Along the front of a plywood shelf, 12 mm thick and 339 long, this piece hides the plies and gives hands and record sleeves a smooth edge. The shelf's front edge has a groove 4 mm wide and 5.5 deep at mid-thickness over its whole length, and lies 9 mm behind the front of the bookcase, which the piece may not pass. People press on it with up to 100 N; it is sanded flush with the shelf's faces after gluing, and 2,000 a year are needed.

Solid beech matches a pale veneer and can be rounded without showing layers. The grain runs along the shelf, so length changes are negligible beside the plywood.

The piece is as thick as the shelf, 12 mm, and 8 mm deep, which keeps it 1 mm behind the case's front. All four edges of its front face are rounded to 4 mm, leaving a flat 4 mm high in the middle.

A tongue 3.8 mm thick and 5 long sits in the shelf's groove with 0.1 mm on each side and 0.5 mm at the bottom for glue. It centres the piece, so little has to be sanded off, and it backs up the glue when someone presses on the edge. The section is constant, so lengths are crosscut from one tongued moulding and then only rounded.

The model, in OpenSCAD:

```openscad
// Shelf lipping, front face up, with the face glued to the shelf's edge at z = 0.

$fn = 96;

WIDTH = 720;
T = 12;
LIP_R = 4;
LIP = 8; // depth of the lippings
LIP_TONGUE = 3.8;
LIP_TONGUE_L = 5;
OPENING = (WIDTH - 3 * T) / 2;
SHELF_GAP = 1.5;
SHELF_W = OPENING - 2 * SHELF_GAP;
length = SHELF_W;
eps = 0.01;

module tongue() {
    translate([-length / 2, -LIP_TONGUE / 2, -LIP_TONGUE_L])
        cube([length, LIP_TONGUE, LIP_TONGUE_L + eps]);
}

// Section of the lipping, w wide, with its two front corners rounded
module section(w) {
    hull() {
        translate([-w / 2, 0])
            square([w, LIP - LIP_R]);
        for (side = [-1, 1])
            translate([side * (w / 2 - LIP_R), LIP - LIP_R])
                circle(r = LIP_R);
    }
}

module lipping() {
    // The roundings of the long and short edges meet in a mitre at the corners
    intersection() {
        rotate([90, 0, 90])
            linear_extrude(height = length + 2 * eps, center = true)
                section(T);
        rotate([90, 0, 0])
            linear_extrude(height = T + 2 * eps, center = true)
                section(length);
    }
    tongue();
}

lipping();
```
